- Closes the pocket of a control servo in a drone's wing or tail panel, and holds the servo in.
- Datum: the servo's shaft axis and the middle plane of its arm; x along the pushrod, y along the shaft.
- Pocket mouth: x = −16.3 to 30.3, y = −41.3 to 7.3, with a step 1 mm below the panel's surface.
- The servo's face lies level with that step.
- Two 2.2 mm tapping screws at x = −11 and 25, y = −20 hold cover and servo; each pulls with up to 29 N.
- The arm, 2 mm thick and about 7 mm wide here, comes out at y = 0 and swings 20° each way about a line that leans 2° from square to the cover. The step lies 5 mm from the shaft's axis.
- Right-hand and left-hand pockets are mirror images.
- Rain, −20 to +50 °C; 400 a year.

The step leaves 1 mm, so the cover is a flat plate 1 mm thick. Phenolic laminate is stiff at that thickness and is laser-cut to its finished outline, 46 × 48 mm with 3 mm corners. That leaves 0.3 mm all round in the pocket.

The arm's slot is 15 × 3.2 mm. At the cover's outer face, 6 mm from the shaft, the swing and the lean carry the arm's edge to 6 × tan 22° + 3.7 = 6.1 mm at most, so at least 1.4 mm is left at each end. Across its thickness the arm has 0.6 mm on each side.

The two screw holes are 2.4 mm. A 4.2 mm head bears on 9 mm² around each, so 29 N presses with about 3 MPa. The holes are not countersunk, so the heads stand proud, but the plate can be turned over to fit the mirrored pockets. One piece thus serves all four places. Paint matches it to the panel.

CAD program (FreeCAD, mm):

```python
"""Servo cover. z = 0 is the plate's middle plane, 5.5 mm from the shaft's axis."""

import FreeCAD as App
import Part
from FreeCAD import Vector


def about(middle, size):
    return middle - size / 2, middle + size / 2


SERVO_SCREWS = [(-11, -20), (25, -20)]
SERVO_COVER_X, SERVO_COVER_Y, SERVO_COVER_T = (-16, 30), (-41, 7), 1  # flush
HORN_T = 2


def panel(xs, ys, radius):
    """A plate between two x and two y, with rounded corners."""
    size = [max(v) - min(v) for v in (xs, ys)]
    box = Part.makeBox(*size, SERVO_COVER_T, Vector(min(xs), min(ys), -SERVO_COVER_T / 2))
    upright = [e for e in box.Edges if e.BoundBox.XLength < 0.01 and e.BoundBox.YLength < 0.01]
    return box.makeFillet(radius, upright)


def holes(d, centres):
    return [Part.makeCylinder(d / 2, SERVO_COVER_T, Vector(x, y, -SERVO_COVER_T / 2))
            for x, y in centres]


cover = panel(SERVO_COVER_X, SERVO_COVER_Y, 3)
cover = cover.cut(panel((-7.5, 7.5), about(0, HORN_T + 1.2), 1.2))
for hole in holes(2.4, SERVO_SCREWS):
    cover = cover.cut(hole)

result = cover
Part.show(result)
```
